Control wires of 1.5 mm² run along the top of a row of rail-mounted devices in an electrical cabinet and need something to be tied to, 55 mm above the devices. The only support is an upright steel post at one end of the row, 12 mm wide and 3 mm thick; measured from the post's outer edge, ties fall between 36 and 135 mm and the row of devices ends at 169 mm. The cabinet is dry inside, the bundle weighs well under a kilogram, and 600 are needed a year, half for each hand.

A light bundle and one support call for a plain cantilever. It is flat bar of 12 × 3 mm in S235, sawn to 180 mm, which covers the whole row of devices and leaves 45 mm beyond the last tie.

The bar matches the post's 12 mm width, so the two overlap in a 12 × 12 mm square that is welded. It stands on edge, with the 12 mm side upright, because the wires' weight acts downwards. 10 N at the tip gives 10 × 168/72 = 23 MPa. There are no holes: ties go round the bar and can sit wherever a branch leaves. With both ends square and nothing drilled, the same piece serves left and right. It is painted after welding.

The model, in FreeCAD:

```python
"""Short lacing arm, drawn lying flat: x runs from the post's outer edge, and y is upright in the cabinet."""

import FreeCAD as App
import Part
from FreeCAD import Vector

LACING_W, LACING_T = 12, 3
SHORT_ARM = (1105, 180)

length = SHORT_ARM[1]

result = Part.makeBox(length, LACING_W, LACING_T, Vector(0, -LACING_W / 2, 0))
Part.show(result)
```
